We need a very light compression spring that works inside hot acid or ultrapure water, up to 180 °C; metal is out of the question. It closes a check-valve poppet.

One end sits in the poppet's cup, 20.7 mm across, on a floor with a 14 mm hole. The other bears on a flat wall round a port whose chamfer opens to 16 mm. Between those two faces there are 23.5 mm with the valve shut and 18.5 mm with it open. All the liquid flows through the middle of the spring, so keep 150 mm² clear. The force should stay under 0.5 N shut and 1.5 N open, and push squarely, since the poppet is guided only by its skirt. Quantity: 3,200 a year.

PFA resists the same liquids as PTFE but melts, so it can be injection-moulded, and 3,200 a year is enough to use a mould.

The spring is 20.2 mm outside, loose in its cup, with a 14 mm bore that passes 154 mm². Two coils start opposite each other and run between closed end rings, so the push stays central and both ends bear flat. Each bar is 1.6 mm high. Pressed solid, five bars and the two end rings would stack to 11.2 mm, well below the 18.5 mm open length.

The free length is 25.4 mm, 1.9 mm more than the shut length. I estimate 0.3 N shut and 1.1 N open, to be tested.

The mould sets the coil's shape. Two halves open sideways, so the coils run level where they cross the parting and climb only in between. The slots taper by half a degree. The bore widens slightly towards one end, so that the core pin draws out.

The model, in CadQuery:

```python
"""Valve spring. Two coils between closed end rings, at its free length. The coils run level where they cross the mould's parting."""

from math import hypot, radians, tan
import cadquery as cq

DRAFT = 1
SLOPE = tan(radians(DRAFT))
LIFT = 5
POPPET_L = 34
WAY_D = 14
CUP_FROM = 15.5
SPRING_D, SPRING_BORE, SPRING_T, HALF_TURNS, PRELOAD = 20.2, WAY_D, 1.6, 5, 1.9  # about 0.3 N shut; 1.1 N and 2.5 MPa open
SPRING_L = POPPET_L - CUP_FROM + LIFT
SPRING_FREE = SPRING_L + PRELOAD

r, rise = SPRING_BORE / 2, (SPRING_FREE - SPRING_T) / HALF_TURNS
side = SPRING_D / 2 + 1
depth = SPRING_D / 2 + 0.1


def coil_slot(inset):
    """The lowest full slot between two coils, drawn in by inset."""
    lean = inset * (hypot(2 * r, rise) - 2 * r) / rise
    low, high = SPRING_T + inset, rise - inset
    return cq.Sketch().polygon([
        (-side, low), (-r - lean, low), (r - lean, low + rise), (side, low + rise),
        (side, high + rise), (r + lean, high + rise), (-r + lean, high), (-side, high),
        (-side, low),
    ])


def end_slot(inset):
    """The slot that runs out against the bottom ring, drawn in by inset."""
    lean = inset * (hypot(2 * r, rise) - 2 * r) / rise
    low, high = SPRING_T + inset, rise - inset
    tip = r + lean - (high - low) * 2 * r / rise
    return (
        cq.Sketch()
        .polygon([(side, low), (side, high), (r + lean, high), (tip, low), (side, low)])
        .vertices("<X")
        .fillet(0.5 - inset)
    )


def cutter(profile):
    """A slot from outside the spring to its middle plane, narrowing inwards."""
    inner = profile(depth * tan(radians(DRAFT / 2)))
    return (
        cq.Workplane("XZ", origin=(0, -depth, 0))
        .placeSketch(profile(0), inner.moved(cq.Location(cq.Vector(0, 0, -depth))))
        .loft(ruled=True)
    )


coil, end = cutter(coil_slot), cutter(end_slot)
slots = end.union(end.rotate((0, 0, SPRING_FREE / 2), (0, 1, SPRING_FREE / 2), 180))
for k in range(HALF_TURNS - 1):
    slots = slots.union(coil.translate((0, 0, k * rise)))

spring = (
    cq.Workplane("XZ")
    .polyline([
        (r, 0),
        (SPRING_D / 2, 0),
        (SPRING_D / 2, SPRING_FREE),
        (r + SPRING_FREE * SLOPE / 2, SPRING_FREE),
    ])
    .close()
    .revolve(360, (0, 0, 0), (0, 1, 0))
)
for turn in (0, 180):
    spring = spring.cut(slots.rotate((0, 0, 0), (0, 0, 1), turn))

result = spring
```
